Two moving slides, both of aluminium, report their end positions to fixed inductive sensors. Each slide needs a target for them.

- Sensors: M12, flush, switching at 2 mm on steel. Their faces stand 4 mm from the slide's face, and they pass along its upright middle line.
- Each slide has two M3 threads 24 mm apart, level, 12 mm either side of that line. The button heads are 5.7 mm wide and 1.65 mm high.
- The smaller slide's face is flat over a width of 36 mm, and 15 mm high.
- The sensor must switch on the target only, never on the slide, and nothing may touch it.
- Dry air inside a cabinet, with some condensation near cold water hoses
- 200 a year

An inductive sensor sees steel at its full range and aluminium much less well, so the target is a small plate of S235. It is 3 mm thick. That leaves 1 mm to the sensor, half its range, while the slide behind stays 4 mm away and out of its sight.

The screw heads are higher than that 1 mm gap, so they must pass beside the sensor. At 12 mm from the middle line their inner edges are 9.1 mm out and the sensor's edge is 6 mm out, which leaves 3 mm.

The outline is 36 × 15 mm, which covers the 12 mm sensor face and fits the smaller slide. Two 3.4 mm holes take the screws. It is laser-cut flat with 2 mm corners, tumbled to take off the burrs, and zinc-plated against condensation.

The part in CadQuery (millimetres):

```python
"""Sensor flag."""

import cadquery as cq

FLAG = (36, 15, 3)
FLAG_SCREWS = 24

flag = (
    cq.Workplane("XY")
    .box(*FLAG, centered=(True, True, False))
    .edges("|Z")
    .fillet(2)
    .faces(">Z")
    .workplane(origin=(0, 0, FLAG[2]))
    .rarray(FLAG_SCREWS, 1, 2, 1)
    .hole(3.4)
)

result = flag
```
